- Finger button for the mains switch of a mixer.
- Datum: front of the control face, a sheet 1.2 mm thick with a 14 mm round hole.
- Switch plunger: 3.3 mm square, on the hole's axis, ending 10.6 mm in front of the datum.
- Stroke 4 mm inward; it latches at 3 mm. The button must stay easy to find and press when latched, and the hole must stay filled throughout.
- Behind the face, at 8.2 mm, is a steel plate. Two screw heads stand on it, 5.6 mm across and 2.4 high, centred 10 mm either side of the axis.
- Pressed by a finger; indoor use.
- 3,000 a year.

The hole must look closed at every point of the stroke, so the lower part is a 13 mm cylinder, 0.5 mm clear all round. It starts 3 mm behind the face and is 8 mm long. At full press its step is still 1 mm in front of the face, and its foot is 1.2 mm from the plate. It also passes the screw heads with 0.7 mm to spare.

Above the step an 11 mm finger part brings the length to 16 mm. The button stands 13 mm proud when off and 10 mm when latched.

It is an ABS moulding. The square seat is 13.6 mm deep and leaves a 2.4 mm top. Two crush ribs stand 0.1 mm into the plunger. For the lower 9 mm the seat lies between two walls, 1.0 to 1.2 mm thick above the lead-in, cored behind and slit between, so that they can spring as the button goes on.

CAD program (OpenSCAD, mm):

```openscad
// Power button. z = 0 is its foot, 3 mm behind the front of the control face when off; +z points toward the finger.

$fn = 96;
eps = 0.01;

SHEET = 1.2;
SPACER_L = 7;
PLATE_Y = SHEET + SPACER_L;
PLATE_BACK = PLATE_Y + SHEET;  // the controls seat here
SEAT_DRAFT = 0.5;
// the seat is free but for two ribs, which stand PINCH into the plunger
SEAT_PLAY = 0.05;
PINCH = 0.1;
LEAD_IN = 0.6;
LEAD_L = 0.8;
// section and nose of the ribs
CRUSH_W = 0.4;
CRUSH_CREST = 0.15;
CRUSH_H = 0.3;
CRUSH_RAMP = 25;
POWER_D = 11;
POWER_BASE_D = 13;
POWER_L = 16;
POWER_STEP = 8;
POWER_Y = 3;
POWER_CORE_D = 9.4;
POWER_WALL = 1.2;
POWER_SLIT = [8.4, 0, 9];  // width, mouth, root
PLUNGER = 3.3;
POWER_PLUNGER_L = 20;

// Arc of radius r at the outer corner p of a counterclockwise profile, between its neighbours a and b
function fillet(a, p, b, r, steps = 24) =
    let (
        u = (a - p) / norm(a - p),
        v = (b - p) / norm(b - p),
        half = acos(u * v) / 2,
        centre = p + (u + v) / norm(u + v) * r / sin(half),
        start = atan2(p.y - a.y, p.x - a.x) - 90,
        sweep = 180 - 2 * half
    )
    [for (i = [0:steps]) let (t = start + sweep * i / steps) centre + r * [cos(t), sin(t)]];

// Closed profile from its right-hand outline, mirrored about the y axis
module symmetric(outline) {
    polygon(concat(
        outline,
        [for (i = [len(outline) - 1:-1:0]) [-outline[i].x, outline[i].y]]
    ));
}

// Rib on the -y wall of a seat; it presses on a face at y = -face, and runs along the pull from its nose to the seat's floor
module seat_rib(face, mouth, end, pinch = PINCH, width = CRUSH_W, crest = CRUSH_CREST) {
    foot = pinch - face - CRUSH_H;
    nose = mouth + LEAD_L;
    run = CRUSH_H / tan(CRUSH_RAMP);

    difference() {
        translate([0, 0, nose - eps])
            linear_extrude(end - nose + 2 * eps)
                polygon([[-width / 2, foot], [width / 2, foot],
                         [crest / 2, pinch - face], [-crest / 2, pinch - face]]);
        // ramp
        rotate([90, 0, 90])
            linear_extrude(2 * width, center = true)
                polygon([[foot - CRUSH_H, nose - run],
                         [pinch - face + CRUSH_H, nose - run],
                         [pinch - face + CRUSH_H, nose + 2 * run]]);
    }
}

// Room for the plunger: a slit between two springy walls, which funnels into a closed pocket
module sprung_seat(width, thickness, depth, slit, mouth, root) {
    x = width / 2 + SEAT_PLAY;
    y = thickness / 2 + SEAT_PLAY;
    slope = tan(SEAT_DRAFT);

    difference() {
        intersection() {
            // side
            rotate([90, 0, 90])
                linear_extrude(slit + 2 * eps, center = true)
                    symmetric([[y + LEAD_IN, mouth - eps], [y + LEAD_IN, mouth],
                               [y + slope * (depth - mouth), mouth + LEAD_L], [y, depth]]);
            // room
            rotate([90, 0, 0])
                linear_extrude(2 * (y + LEAD_IN + eps), center = true)
                    symmetric([[slit / 2, mouth - eps], [slit / 2, mouth],
                               [slit / 2 - slope * root, root - LEAD_L],
                               [x + slope * (depth - root), root + LEAD_L], [x, depth]]);
        }
        for (a = [0, 180])
            rotate([0, 0, a])
                seat_rib(thickness / 2, mouth, depth);
    }
}

seat = POWER_Y - (PLATE_BACK - POWER_PLUNGER_L);

// cored behind the seat's two walls
module walls() {
    size = [POWER_BASE_D, PLUNGER + 2 * POWER_WALL];
    grow = 2 * POWER_SLIT[2] * tan(SEAT_DRAFT);

    translate([0, 0, -2 * eps])
        linear_extrude(POWER_SLIT[2] + 4 * eps,
                       scale = [1 + grow / size.x, 1 + grow / size.y])
            square(size, center = true);
}

module core() {
    difference() {
        translate([0, 0, -eps])
            cylinder(h = POWER_SLIT[2] + eps, r1 = POWER_CORE_D / 2, r2 = POWER_CORE_D / 2 - 0.1);
        walls();
    }
}

module body() {
    foot = [POWER_BASE_D / 2, 0];
    shoulder = [POWER_BASE_D / 2 - 0.15, POWER_STEP];
    neck = [POWER_D / 2 + 0.15, POWER_STEP];
    rim = [POWER_D / 2, POWER_L];
    top = [0, POWER_L];

    rotate_extrude()
        polygon(concat(
            [[0, 0], foot],
            fillet(foot, shoulder, neck, 0.4),
            [neck],
            fillet(neck, rim, top, 0.6),
            [top]
        ));
}

difference() {
    body();
    core();
    sprung_seat(PLUNGER, PLUNGER, seat, POWER_SLIT[0], POWER_SLIT[1], POWER_SLIT[2]);
}
```
